Design the back of a loudspeaker cube; it carries the board and all controls. Datum: the middle of the cube's rear face, seen from behind, z outward, in mm.

The panel lies in a pocket, 100.6 × 94.6 with 7.3 corners, on a flange at z = −5, with M3 screws at (±45, ±42). The cube's face is dished 2 deep there, and the panel's outer face carries on the dish's floor at z = −2.

- Board: 76 × 48, centred at (0, 10), 2.9 screws at ±33.5 and ±19.5 from there. Three 3.5 wide keys at x = −12, 0, 12, y = −8 stand 13 above its outer face and should end 2 to 3 proud of the panel. Three 5 lamps, 8.6 high, at x = −31, y = 19, 10, 1.
- Slide switch at (−25, −27): upright cutout 13.7 × 8.6, wall 1.5.
- USB-C inlet at (0, −27): M12 neck with flats 11 apart.
- Line socket at (25, −27): M6 neck 4.5 long, with a 1.8 nut; body 9 × 10.5, its middle 0.75 below the neck's.

Plugs push with up to 20 N. Indoors, 50 a year.

Each control wants its own wall thickness and cutout, and the board wants stand-offs. One PA12 powder print gives all of these, and printing it face down puts the finest skin where it shows.

The plate is 100 × 94 × 3 mm, which leaves 0.3 mm a side in its pocket. It stays 3 mm thick at the inlet, where the hole's two flats stop the socket turning. At the switch it is thinned to 1.5 mm for the snap catches. At the line socket it is thinned as well, so that the short neck takes its nut, and the recess keys the socket's square body.

Four stand-offs, 7 mm wide and 7.5 mm high, put the board's outer face at z = −12.5. The 13 mm keys then end at +0.5, which is 2.5 mm proud of the panel. Key holes are 4.4 mm and lamp holes 5.5 mm, so neither rubs if the board sits slightly off.

The part in FreeCAD (millimetres):

```python
"""Rear panel."""

import FreeCAD as App
import Part
from FreeCAD import Vector

SIDES = (1, -1)  # right and left, seen from behind
GAP = 0.2  # a side, round what lies in a printed seat
LEAD_IN = 0.5
TAPPING = {2.2: (1.7, 2.5, 4.2, 1.8), 2.9: (2.3, 3.3, 5.5, 2.4), 4.2: (3.3, 5, 8, 3.5)}  # pilot, clearance, head, head height
MACHINE = {3: (2.5, 3.4, 5.6, 2.4), 4: (3.3, 4.5, 8, 3.1)}  # tap drill, clearance, head, head height
COVER_DISH = (2, 6)
PANEL_W = 100
PANEL_H = 94
PANEL_R = 7
PANEL_T = 3
PANEL_PITCH = (90, 84)
BOARD_Y = 10
BOARD_STAND = 7.5
BOARD_HOLES = [(x, y) for x in (-33.5, 33.5) for y in (-19.5, 19.5)]
KEYS = [(x, -18) for x in (-12, 0, 12)]
LAMPS = [(-31, y) for y in (9, 0, -9)]
SWITCH_AT, INLET_AT, JACK_AT = (-25, -27), (0, -27), (25, -27)
SWITCH_CUT = (13.7, 8.6)
THIN_WALL = 1.5
PANEL_SCREWS = [(x * PANEL_PITCH[0] / 2, y * PANEL_PITCH[1] / 2) for x in SIDES for y in SIDES]
COVER_BACK = -COVER_DISH[0] - PANEL_T


def block(at, width, depth, z, height, radius=0):
    """A box centred on a point in plan, standing on z, with its upright edges rounded."""
    box = Part.makeBox(width, depth, height, Vector(at[0] - width / 2, at[1] - depth / 2, z))
    if radius:
        box = box.makeFillet(radius, [e for e in box.Edges if e.BoundBox.ZLength > height / 2])
    return box


def through(at, radius):
    """A round cutter through the panel."""
    return Part.makeCylinder(radius, -COVER_BACK, Vector(at[0], at[1], COVER_BACK))


thin = -COVER_DISH[0] - THIN_WALL

panel = block((0, 0), PANEL_W, PANEL_H, COVER_BACK, PANEL_T, PANEL_R)
panel = panel.makeChamfer(LEAD_IN, [e for e in panel.Edges if e.BoundBox.ZLength < 0.01])

stands = []
pilots = []
for x, y in BOARD_HOLES:
    foot = Vector(x, y + BOARD_Y, COVER_BACK - BOARD_STAND)
    stands.append(Part.makeCylinder(3.5, BOARD_STAND, foot))
    pilots.append(Part.makeCylinder(TAPPING[2.9][0] / 2, BOARD_STAND + 1.2, foot))
panel = panel.fuse(stands).removeSplitter()
panel = panel.cut(pilots)

holes = [through(at, MACHINE[3][1] / 2 + GAP) for at in PANEL_SCREWS]
holes += [through((x, y + BOARD_Y), 2.2) for x, y in KEYS]
holes += [through((x, y + BOARD_Y), 2.75) for x, y in LAMPS]
holes.append(block(SWITCH_AT, SWITCH_CUT[1], SWITCH_CUT[0], COVER_BACK, -COVER_BACK))
holes.append(through(JACK_AT, 3.15))  # 3.5 mm jack socket, M6 neck
panel = panel.cut(holes)

# USB-C socket, M12 neck with two flats
inlet = through(INLET_AT, 6.15).common(block(INLET_AT, 13, 11.3, COVER_BACK, -COVER_BACK))
panel = panel.cut(inlet)

# the wall is thinned for the switch's catches, and keys the jack socket
catches = block(SWITCH_AT, SWITCH_CUT[1] + 4, SWITCH_CUT[0] + 5, thin - PANEL_T, PANEL_T, 1)
key = block((JACK_AT[0], JACK_AT[1] - 0.75), 9 + 2 * GAP, 10.5 + 2 * GAP, thin - PANEL_T, PANEL_T)
panel = panel.cut([catches, key])

result = panel.removeSplitter()
Part.show(result)
```
